A laser scanner looks out through a slot between a delivery robot's base and body. This visible piece closes the body's underside above the slot and catches drips from the doors. x runs right and y rearward from the robot's middle; heights are from the floor plate's underside.
- Floor plate: M3 threads at (±110, −170), (±178, 20), (±120, 170). An M5 screw head, 9.5 by 2.75, hangs at (−147, −35).
- Body shell: lower edge at +4, 426 wide at y −50, reaching from y −249 to 246 in two half ovals (exponents 2 and 2.45), whose ends at y −50 lean in by 1.5° for draft. Leave 0.5.
- Drips fall round the front, 182 to 198 from (0, −35).
- They must end in the neck below, an oval 294 by 284 inside, centred at (0, 60), with its rim at −5.5.
- The scanner's top is at −9, y −215; stay 3 clear.
- 2,000 a year.

This is a shallow tray with a large hole, so I mould it in ABS, drawn downward, and paint it to match the body. The floor is 3 mm thick and lies 2 to 5 mm under the plate, which leaves 4 mm over the scanner. Six bosses, 2 mm high, meet the plate. The rim rises to +3.5 and catches what falls from the doors.

The hole is an oval of about 284 by 274. Water would creep along a flat underside and drip on the wrong side of the neck, so a thin lip hangs from the hole's edge. It reaches 4.5 mm below the neck's rim and stays 3 mm inside its wall.

The farthest screws are 410 mm apart, and mouldings this wide vary in shrinkage, so the M3 screws get 4 mm holes. A blind recess of 12 mm clears the M5 head and leaves 1.8 mm of floor under it.

The model, in CadQuery:

```python
"""Collar. Heights are from the ground; the floor plate's underside is at 222."""

import math
import cadquery as cq

WALL, DRAFT, GAP = 3, 1.5, 0.5
SEAM_Y = -50  # joint of front and rear shell
BODY = (226, 213, -249, 246, 2.0, 2.45)
BODY_Z = BODY[0]
SLOT_TOP = 217
NECK_Y, NECK_HALF, DRIP_LIP = 60, (150, 145), 5
WIDE_HOLE = 4  # for M3: it leaves room for the shrinkage of this wide moulding
FLOOR_Z = 222
SIDE_X = 147
COLLAR_SCREWS = [(-110, -170), (110, -170), (-178, 20), (178, 20), (-120, 170), (120, 170)]
DOOR_Y = -35
SIDES = (1, -1)
DOWN = (0, 0, -1)


def bores(d, z0, z1, places):
    return cq.Workplane("XY", origin=(0, 0, z0)).pushPoints(places).circle(d / 2).extrude(z1 - z0)


def pin(d, at, way, length, draft):
    """A round pin from at, which widens by its draft."""
    wide = d + 2 * length * math.tan(math.radians(draft))
    return cq.Solid.makeCone(d / 2, wide / 2, length, cq.Vector(*at), cq.Vector(*way))


def half_oval(a, b, n, slope):
    """Half a full oval from (a, 0) over (0, b) to (-a, 0). n: 2 is an ellipse, more is squarer. Its ends lean in by slope."""
    lean = slope * abs(b)
    turns = [k * math.pi / 400 for k in range(401)]
    rise = [math.sin(t) ** (2 / n) if 0 < k < 400 else 0 for k, t in enumerate(turns)]
    fine = [cq.Vector((a - lean * r) * math.copysign(abs(math.cos(t)) ** (2 / n), math.cos(t)), b * r) for t, r in zip(turns, rise)]
    run = [0]
    for p, q in zip(fine, fine[1:]):
        run.append(run[-1] + (q - p).Length)
    points = [fine[0]]
    for k in range(1, 12):
        s = run[-1] * k / 12
        i = sum(r <= s for r in run) - 1
        points.append(fine[i] + (fine[i + 1] - fine[i]) * ((s - run[i]) / (run[i + 1] - run[i])))
    points.append(fine[-1])
    ways = [cq.Vector(-lean, way * b).normalized() * (run[-1] / 12) for way in SIDES]
    return cq.Edge.makeSpline(points, tangents=ways, parameters=list(range(13)), scale=False)


def collar_section(z, inset):
    """One section, drawn in by inset. Both halves have draft from the seam."""
    _, a, y0, y1, n0, n1 = BODY
    draft = math.tan(math.radians(DRAFT))
    halves = [half_oval(a - inset, y0 - SEAM_Y + inset, n0, draft),
              half_oval(a - inset, y1 - SEAM_Y - inset, n1, draft)]
    return cq.Wire.assembleEdges(halves).moved(cq.Location(cq.Vector(0, SEAM_Y, z)))


def neck_oval(z, inset):
    return cq.Wire.makeEllipse(NECK_HALF[0] - inset, NECK_HALF[1] - inset,
                               cq.Vector(0, NECK_Y, z), cq.Vector(0, 0, 1), cq.Vector(1, 0, 0))


def loft(*sections):
    return cq.Workplane(obj=cq.Solid.makeLoft(list(sections)))


top = BODY_Z - GAP
result = (
    loft(collar_section(SLOT_TOP, 4.5), collar_section(SLOT_TOP + 3, 1.6), collar_section(top, 0))
    .cut(loft(collar_section(SLOT_TOP + WALL, 4.6), collar_section(top + 1, 2.6)))
    .union(loft(neck_oval(SLOT_TOP - DRIP_LIP, 6.2), neck_oval(SLOT_TOP + 1, 6)))  # a drip lip that hangs inside the neck
    .cut(loft(neck_oval(SLOT_TOP - DRIP_LIP - 1, 7.9), neck_oval(top, 8.3)))
)
for x, y in COLLAR_SCREWS:
    result = result.union(cq.Workplane(obj=pin(10, (x, y, FLOOR_Z), DOWN, 2.5, 3)))
result = (
    result
    .cut(bores(WIDE_HOLE, SLOT_TOP - 1, top, COLLAR_SCREWS))
    .cut(bores(12, SLOT_TOP + 1.8, top, [(-SIDE_X, DOOR_Y)]))  # a blind recess for the head of an upright's screw
)
```
